Each front caster of a robotic mower has a wheel that turns between the two cheeks of a moulded fork. The axle joins them.

Datum: the middle of the wheel, on its axis; x along the axis; mm.

- Fork cheeks: from |x| = 22.7 to about 26.2, with 6.1 holes.
- Wheel: two ball bearings, bore 6 and 6 wide, with outer faces at |x| = 21. A 1.6 thick washer lies outside each.
- Worst load: 100 N across the axle, when one caster takes a bump alone.
- The axle must not work its way out, and must not squeeze the cheeks together.
- The wheel can be changed with simple tools.
- Always in wet grass, soil and fertiliser.
- 60,000 a year.

The bearings set the diameter, and 6 mm is ample. Each bearing passes on 50 N, about 6.4 mm from the middle of its cheek, so the bending stress is 50 × 6.4 / 21.2 mm³, or 15 MPa. Corrosion decides the material: stainless steel 304.

A bolt and nut could clamp the cheeks onto the wheel. I use a plain pin with a head at one end and a bought retaining clip at the other. Head and clip groove are 52.8 mm apart, about half a millimetre more than the fork is wide, so nothing is squeezed.

The head is 10 mm across and 1.8 mm thick. At 60,000 a year it is upset from wire in one blow, and the groove is rolled, so no bar is cut to chips. The groove is 5 mm in diameter and 0.75 mm wide. It lies outside the cheek, where the axle no longer bends. The shank is 5.98 mm, an easy push through the bearings, and its end is chamfered. To change a wheel, pull the clip and push the axle out.

The part in build123d (millimetres):

```python
"""Caster axle, from the middle of the wheel. It is drawn along z, which is the brief's x."""

from build123d import *

CLIP_PLAY = 0.05
FORK_GAP = 45.6
FORK_T = 3.8
AXLE_CLIP = (5, 11, 0.7)
CASTER_AXLE_D = 6


def section(points):
    """A face in the XZ plane through points (r, z), to revolve or extrude."""
    return Face(Wire.make_polygon([(r, 0, z) for r, z in points]))


def turned(points, angle=360):
    return Solid.revolve(section(points), angle, Axis.Z)


AXLE_GRIP = FORK_GAP / 2 + FORK_T - 0.2


def clip_groove(clip, z):
    d, _, t = clip
    return turned([(d / 2, z), (d, z), (d, z + t + CLIP_PLAY), (d / 2, z + t + CLIP_PLAY)])


def axle_blank():
    """The axle's outline (r, z) as it is headed, without its groove."""
    r, end = CASTER_AXLE_D / 2 - 0.01, AXLE_GRIP
    return [(0, -end - 1.8), (4.5, -end - 1.8), (5, -end - 1.3), (5, -end), (r, -end), (r, end + 1.9), (r - 0.4, end + 2.3), (0, end + 2.3)]


with BuildPart() as axle:
    revolve(section(axle_blank()))
    add(clip_groove(AXLE_CLIP, AXLE_GRIP), mode=Mode.SUBTRACT)

result = axle.part
```
